The pitch axis of a drone's camera gimbal has a motor at one end and needs a simple bearing support at the other, between two flat cheeks that stand 48 mm apart. Each cheek has two 3.4 mm holes, 8 mm above and below the axis and 7 mm outward from the moving ring's flat face. The bearing is 4 x 9 x 4 mm; a 7 mm spacer holds its inner ring 6 mm off the ring's face, and an M4 screw goes in from outside. It tilts 30 degrees each way under at most 24 N, and 100 supports are needed a year.

This part is both a bearing seat and a crossbar that ties the cheeks together, so a plain milled 6061 block does the job. It is 48 mm long to fill the gap, 26 mm high and 6 mm thick. Centred on the cheeks' holes, it stays 4 mm clear of the moving ring.

The bearing goes in from the outside. Its seat is 9.02 mm across and 4 mm deep, which leaves play for retaining compound. Behind it a 2 mm lip with a 7.8 mm hole stops the outer ring, while the 7 mm spacer passes through and touches only the inner one. A small chamfer helps the bearing start straight.

Each end has two M3 threads, 16 mm apart and 7 mm deep. Two screws an end keep the block from turning between the cheeks, which one wouldn't. With 24 N at most, thickness is set by bearing, lip and threads and not by strength.

CAD program (CadQuery, mm):

```python
"""Pivot block. Z is the pitch axis, pointing outward, and X is up; z = 0 is the block's inner face, 4 mm from the ring's flat face."""

import cadquery as cq

M3 = 3
M3_CORE = 2.5
LEAD_IN = 0.4
BLOCK_T = 6
BLOCK_W = 48  # between the cheeks
BLOCK_THREAD = 7
PIVOT_BLOCK_H = 26
PIVOT_BLOCK_SCREW = 8
PIVOT_BEARING = (4, 5.6, 9, 4)  # 684
PIVOT_SEAT_D = 9.02  # for retaining compound
PIVOT_LIP_D = 7.8


def yoke_block(length, screw):
    """A block that spans the cheeks along Y, tapped in both edges."""
    block = (
        cq.Workplane("XY")
        .box(length, BLOCK_W, BLOCK_T, centered=(True, True, False))
        .edges("|Z")
        .fillet(1)
    )
    for edge in ("<Y", ">Y"):
        block = (
            block.faces(edge)
            .workplane(origin=(0, 0, BLOCK_T / 2))
            .pushPoints([(-screw, 0), (screw, 0)])
            .cboreHole(M3_CORE, M3, BLOCK_THREAD, depth=BLOCK_THREAD + 2)
        )
    return block


block = (
    yoke_block(PIVOT_BLOCK_H, PIVOT_BLOCK_SCREW)
    .faces(">Z")
    .workplane(origin=(0, 0, 0))
    .cboreHole(PIVOT_LIP_D, PIVOT_SEAT_D, PIVOT_BEARING[3])
    .faces(">Z")
    .edges(cq.selectors.RadiusNthSelector(-1))
    .chamfer(LEAD_IN)
)

result = block
```
